- Carries a toothed belt's drive to or from a hollow shaft in a robot's wrist drive, at 1:1 with a 28-tooth partner.
- Belt: HTD 8M, 20 mm wide. It runs from 0.5 to 20.5 mm behind the shaft's end. The partner guides the edge nearer that end; this pulley must guide the other.
- Datum: the shaft's end. The shaft is 30 mm m5, with a key 6 mm wide and 20 mm long whose middle is 12 mm from the end. The key stands 1.5 mm into the hub.
- A 15 mm shaft runs out through the hollow one, in one place through a needle bearing and a seal, both 21 mm across. All must stay clear.
- Torque 33 Nm peak, both ways; 3,000 rpm, 3,300 at most.
- It must sit at a set depth on the shaft, stay there, and come off for service where there is little to grip.
- Dry room. Two in each robot: 2,000 a year.

At 33 Nm the key presses on the hub with 33 / 0.015 = 2.2 kN, over about 1.5 x 14 mm of flank. That is 105 MPa with every reversal, which I give to C45 steel. The blank is turned, and the 28 grooves are cut right through it. A flange in one piece with the teeth would leave no room for a hob or a shaper's cutter to run out. So the flange is a mild steel ring of its own, 78 mm across and 2 mm thick, on a 60 mm seat that lies 1.4 mm below the grooves' floor. Ring and hub are blackened apart, so that no salts stay in the joint. Then the ring is pressed on, H7/r6, and the seat's edge is staked into the chamfer of its bore, since the belt pushes it outward.

It is 70 mm over the teeth and 25 mm wide. A single 2 mm flange guides its edge of the belt and leaves 23 mm for the 20 mm belt.

Depth needs no measuring: a 2 mm lip at the end of the bore stops against the shaft's end. The lip is open to 26 mm, so the inner shaft and the 21 mm seal pass.

An M5 set screw opposite the keyway locks the hub. Only its last 10 mm are threaded; the way in is plain. For removal, two M5 threads in the end face, beside the lip, take a puller.

The model, in build123d:

```python
"""Tube pulley. z = 0 is the flange's outer face; the shaft goes in there, and its end stops against the lip at z = 23."""

from math import acos, cos, pi, radians, sin, tan
from typing import NamedTuple
from build123d import *

PITCH = {3: 0.5, 4: 0.7, 5: 0.8, 6: 1, 8: 1.25, 10: 1.5, 12: 1.75, 16: 2, 20: 2.5, 24: 3}
FINE = {10: 1, 12: 1.5, 16: 1.5, 20: 1.5}  # ports to ISO 9974, plugs to DIN 908, and bulkhead fittings
DRILL_POINT, LARGE_DRILL_POINT = 0.18, 0.3  # heights of a 140 and a 118 degree point, in diameters
O, X, Y, Z = Vector(0, 0, 0), Vector(1, 0, 0), Vector(0, 1, 0), Vector(0, 0, 1)


def frame(at, up):
    """The plane at a point that faces up; its x is X, or Y where it faces along X."""
    return Plane(at, x_dir=Y if abs(up.X) > 0.9 else (X - up * up.X), z_dir=up)


def polar(r, angle, centre=(0, 0)):
    return centre[0] + r * cos(radians(angle)), centre[1] + r * sin(radians(angle))


def ring(at, up, r, count, start=0):
    """Points on a pitch circle: so many at even steps, or at the listed angles."""
    angles = [start + 360 * k / count for k in range(count)] if isinstance(count, int) else count
    return [frame(at, up).from_local_coords(polar(r, a)) for a in angles]


def outline(corners):
    """A sketch through corners (u, v) or (u, v, radius)."""
    points, turns = [Vector(*c[:2]) for c in corners], []
    for k, (p, corner) in enumerate(zip(points, corners)):
        a, b = (points[k - 1] - p).normalized(), (points[(k + 1) % len(points)] - p).normalized()
        if len(corner) < 3:
            turns.append([p])
            continue
        half, r = acos(a.dot(b)) / 2, corner[2]
        turns.append([p + a * (r / tan(half)), p + (a + b).normalized() * (r / sin(half) - r), p + b * (r / tan(half))])
    edges = []
    for turn, following in zip(turns, turns[1:] + turns[:1]):
        if len(turn) == 3:
            edges.append(Edge.make_three_point_arc(*turn))
        if (turn[-1] - following[0]).length > 1e-6:
            edges.append(Edge.make_line(turn[-1], following[0]))
    return Face(Wire(edges))


def prism(plane, corners, height, mode=Mode.ADD):
    extrude(plane * outline(corners), height, dir=plane.z_dir, mode=mode)


def round_solid(profile, at=O, up=Z):
    return frame(at, up).location * Solid.revolve(Plane.XZ * outline(profile), 360, Axis.Z)


def turned(profile, at=O, up=Z, mode=Mode.ADD):
    """Revolves a profile of (radius, height) about up."""
    add(round_solid(profile, at, up), mode=mode)


class Holes(NamedTuple):
    """Drilled holes from the points down. thread: (diameter, length), coarse or fine; sink: (diameter, height) of a counterbore above them; sharp: a 118 degree point."""
    points: list
    up: Vector
    d: float
    depth: float
    thread: tuple = ()
    sink: tuple = ()
    reamed: bool = False
    sharp: bool = False
    fine: bool = False

    @property
    def pitch(self):
        return (FINE if self.fine else PITCH)[self.thread[0]]

    def solids(self):
        r = self.d / 2
        steps = [(0, -self.depth - (LARGE_DRILL_POINT if self.sharp or self.d >= 30 else DRILL_POINT) * self.d), (r, -self.depth)]
        if self.thread:
            steps += [(r, -self.thread[1]), (self.thread[0] / 2, -self.thread[1])]
        mouth = steps[-1][0]
        steps += [(mouth, 0), (self.sink[0] / 2, 0), (self.sink[0] / 2, self.sink[1])] if self.sink else [(mouth, 1)]
        hole = round_solid([*steps, (0, steps[-1][1])])
        return [place * hole for place in self.places()]

    def places(self, lift=0):
        return [frame(Vector(p) + self.up * lift, self.up).location for p in self.points]


def tapped(points, up, m, length, sink=()):
    return Holes(points, up, m - PITCH[m], length + 3 * PITCH[m], (m, length), sink)


def machine(cuts):
    add([solid for cut in cuts.values() for solid in cut.solids()], mode=Mode.SUBTRACT, clean=False)


def key_size(d):
    """Width, height and depth in the shaft of a DIN 6885 key; tubes take the low form."""
    return {15: (5, 5, 3), 24: (8, 7, 4), 28: (8, 7, 4), 30: (6, 4, 2.5), 45: (6, 4, 2.5)}[d]


def keyway(d):
    """Width of a hub's keyway, and its reach from the axis."""
    width, height, sunk = key_size(d)
    return width, d / 2 - sunk + height + 0.3


def cut_keyway(d, z0, z1):
    width, reach = keyway(d)
    prism(Plane.XY.offset(z0), [(0, -width / 2), (reach, -width / 2), (reach, width / 2), (0, width / 2)], z1 - z0, Mode.SUBTRACT)


def hub_cuts(bore, outside, z):
    """The hole of the set screw that faces the keyway; only its last 10 mm are tapped."""
    mouth = min(outside, bore / 2 + 10)
    way_in = {"way in": Holes([(-outside, 0, z)], -X, 5.2, outside - mouth)} if outside > mouth else {}
    return {**way_in, "set screw": tapped([(-mouth, 0, z)], -X, 5, mouth - bore / 2 + 2)}


PULLEY_TEETH, PULLEY_R, PULLEY_WIDTH, PULLEY_FLANGE, PULLEY_LIP, PULLER_R = 28, 35, 25, 2, 2, 27
GROOVE_R, GROOVE_DEPTH, GROOVE_FLANK, TOOTH_TIP_R = 2.65, 3.6, 7, 1
PULLEYS = {"Shaft pulley": (15, -Z), "Cross pulley": (15, Z), "Tube pulley": (30, Z), "A4 pulley": (45, Z)}  # bore, and the side of the lip
# The flange is a ring, pressed onto a seat below the grooves' floor once they are cut. The seat's edge is staked into the 0.4 mm chamfer of the ring's bore.
# Both are drawn as one, as fitted, with the chamfer filled
FLANGE_SEAT_R = 30
PULLEY_RIM = [(FLANGE_SEAT_R, 0), (FLANGE_SEAT_R, PULLEY_FLANGE), (PULLEY_R, PULLEY_FLANGE), (PULLEY_R, PULLEY_WIDTH - 0.5), (PULLEY_R - 0.5, PULLEY_WIDTH)]
FLANGE_RING = [(FLANGE_SEAT_R, 0), (PULLEY_R + 4, 0), (PULLEY_R + 4, PULLEY_FLANGE), (FLANGE_SEAT_R, PULLEY_FLANGE)]


def belt_groove():
    apex = PULLEY_R - GROOVE_DEPTH + GROOVE_R - GROOVE_R / sin(radians(GROOVE_FLANK))
    tip, half_pitch = PULLEY_R - 0.2, pi * PULLEY_R / PULLEY_TEETH - 0.05
    flank = [(tip, (tip - apex) * tan(radians(GROOVE_FLANK)), TOOTH_TIP_R), (tip + 0.1, half_pitch)]
    return [*((u, -v, *r) for u, v, *r in flank[::-1]), (apex, 0, GROOVE_R), *flank, (PULLEY_R + 4, 0)]


def cut_belt_grooves():
    groove = Solid.extrude(Plane.XY.offset(-1) * outline(belt_groove()), Z * (PULLEY_WIDTH + 2))
    add([Rot(0, 0, 360 * k / PULLEY_TEETH) * groove for k in range(PULLEY_TEETH)], mode=Mode.SUBTRACT)


def pulley_bore(name):
    """From the mouth to the lip."""
    bore, lip = PULLEYS[name]
    r, stop = bore / 2, PULLEY_WIDTH - PULLEY_LIP
    return [(u, v if lip is Z else PULLEY_WIDTH - v) for u, v in ((r + 0.5, 0), (r, 0.5), (r, stop), (r - PULLEY_LIP, stop), (r - PULLEY_LIP, PULLEY_WIDTH))]


def pulley_cuts(name):
    bore, lip = PULLEYS[name]
    return {**hub_cuts(bore, PULLEY_R, (PULLEY_FLANGE + PULLEY_WIDTH) / 2), "puller": tapped(ring(Z * PULLEY_WIDTH if lip is Z else O, lip, PULLER_R, 2, 90), lip, 5, 8)}


name = "Tube pulley"

bore, lip = PULLEYS[name]
with BuildPart() as part:
    turned([*PULLEY_RIM, *pulley_bore(name)[::-1 if lip is Z else 1]])
    cut_belt_grooves()
    turned(FLANGE_RING)
    cut_keyway(bore, 0, PULLEY_WIDTH)
    machine(pulley_cuts(name))

result = part.part
```
